This piece closes the top of a lifting arm's column and holds the pin on which the arm swings. Heights are from its top face.

- Column below: steel pipe, 219 mm outside, 8 mm wall, cut to suit, joined by a full-strength seam
- Pin: 60.09 mm shank on the column's axis, cut to suit; its 80 mm collar rests on the top face
- Pin load: 31 kN sideways from any direction, 34.5 mm above the top face, and 6.8 kN down
- Two friction pads, 21 mm across, rub on the outside at 109.5 mm radius, centred 15 mm down
- A 30 mm square stop lug is welded to the outside, also centred 15 mm down
- Two 12 mm hoses rise through the hollow pin; keep its lower end open
- Indoors, with metal dust
- 120 a year

The pin's side load decides the height. The head is turned from a slice of S355 bar, which welds to the pipe and gives the pads a true rim.

The rim is 219 mm across and 40 mm high. It holds the 30 mm lug and the pads' band clear of a 6.5 mm weld bevel, which leaves a 1.5 mm root on the 8 mm pipe wall.

A bore only 40 mm long would press on the pin with about 137 MPa at its edge. A 110 mm boss below lengthens it to 60 mm, 57 after the chamfers. The pressure is then 31,000 / (60 × 57) + 6 × 31,000 × 64.5 / (60 × 57²) = 71 MPa. The boss adds that length without a full-width slab.

The 60 mm bore grips the shank by 0.09 mm. It runs right through, so the hoses pass, and 1.5 mm chamfers lead the pin in.

The model, in OpenSCAD:

```openscad
// Column head.

$fn = 192;

PRESS_LEAD = 1.5;
PIPE_D = 219;
WELD_BEVEL = 6.5;  // of the column's butt seams, which fill it
HEAD_RIM = 40;
HEAD_H = 60;
HEAD_BOSS = 110;
PIN_SHANK = 60;

module head() {
    rotate_extrude()
        polygon([
            // bore, from the bottom up
            [PIN_SHANK / 2 + PRESS_LEAD, -HEAD_H],
            [PIN_SHANK / 2, -HEAD_H + PRESS_LEAD],
            [PIN_SHANK / 2, -PRESS_LEAD],
            [PIN_SHANK / 2 + PRESS_LEAD, 0],
            // rim, from the top down
            [PIPE_D / 2 - PRESS_LEAD, 0],
            [PIPE_D / 2, -PRESS_LEAD],
            [PIPE_D / 2, -HEAD_RIM + WELD_BEVEL],
            [PIPE_D / 2 - WELD_BEVEL, -HEAD_RIM],
            // boss
            [HEAD_BOSS / 2, -HEAD_RIM],
            [HEAD_BOSS / 2, -HEAD_H + PRESS_LEAD],
            [HEAD_BOSS / 2 - PRESS_LEAD, -HEAD_H]
        ]);
}

head();
```
